A walking robot's foot tilts about two crossed axes. This piece joins them, between the shin's fork and the foot.

- Datum: the pitch axis, which runs sideways. The roll axis runs forward, 17.6 mm below it.
- Pitch: an 8 mm pin, 40 mm long, is held fast in the piece and turns in the fork. The fork's bearing faces are 20.1 mm apart.
- Roll: an 8 mm pin, fixed in the foot, turns in two flanged bushes pressed into the piece. They are 10 mm outside and 5.5 mm long, with 1 mm flanges. The foot's walls are 24.1 mm apart.
- Swing: 50° and 30° in pitch, 15° each way in roll.
- The shin closes 14 mm above the pitch axis; the foot's floor is 12 mm below the roll axis.
- Load: up to 3.7 kN up or down, on a hard landing.
- 8,000 a year.

Two crossed holes in a block are all this joint needs. It is sawn from bright C45 bar, 22 x 20 mm, whose drawn faces already serve as the thrust faces; only the holes are drilled and reamed, and the roll hole's mouths countersunk.

The 20 mm side fits between the fork's faces. The 22 mm side, with a bush flange at each end, fits between the foot's walls.

The pitch hole is 7.98 mm, so the pin presses in. The roll hole is 10 mm right through and takes a bush from each end. Less its flange and the chamfer that the mouth needs, each is backed over 5.5 - 1 - 1.2 = 3.3 mm. Their load is 3,700 / (2 x 8 x 3.3) = 70 MPa, which a lined bush bears: in slow swing it may take about 140 MPa.

Both mouths of the roll hole have a chamfer of 1.2 mm x 45°, so that the bushes seat. Each has a radius of about 1 mm under its flange; on a sharp mouth this would hold the flange up to 1 mm off the block, while only 24.1 - 22 - 2 x 1 = 0.1 mm is spare between the foot's walls.

Between the holes 8.6 mm of steel remains, and 3 mm outside each, or 1.8 mm at the chamfers. Keeping the ends that short lets the corners swing: the top one rises 12.9 mm at 50° of pitch, and the bottom one drops 10.3 mm at 15° of roll.

CAD program (CadQuery, mm):

```python
"""Ankle cross."""

import cadquery as cq

ANKLE_DROP = 17.6
CROSS = (22, 20)
BUSH = (8, 10, 5.5, 15, 1)
BUSH_MOUTH = BUSH[1] + 2 * 1.2  # a chamfer of 1.2 x 45 degrees clears the radius under a bush's flange
PIN_BORE = 7.98

CROSS_ENDS = (7, -ANKLE_DROP - 8)


def make_ankle_cross():
    return (
        cq.Workplane("XY", origin=(0, 0, CROSS_ENDS[1]))
        .rect(*CROSS)
        .extrude(CROSS_ENDS[0] - CROSS_ENDS[1])
        .faces(">Y").workplane(origin=(0, 0, 0))
        .hole(PIN_BORE)
        .faces(">X").workplane(origin=(0, 0, -ANKLE_DROP))
        .hole(BUSH[1])
        .faces("<X or >X").edges("%CIRCLE")
        .chamfer((BUSH_MOUTH - BUSH[1]) / 2)
    )


result = make_ankle_cross()
```
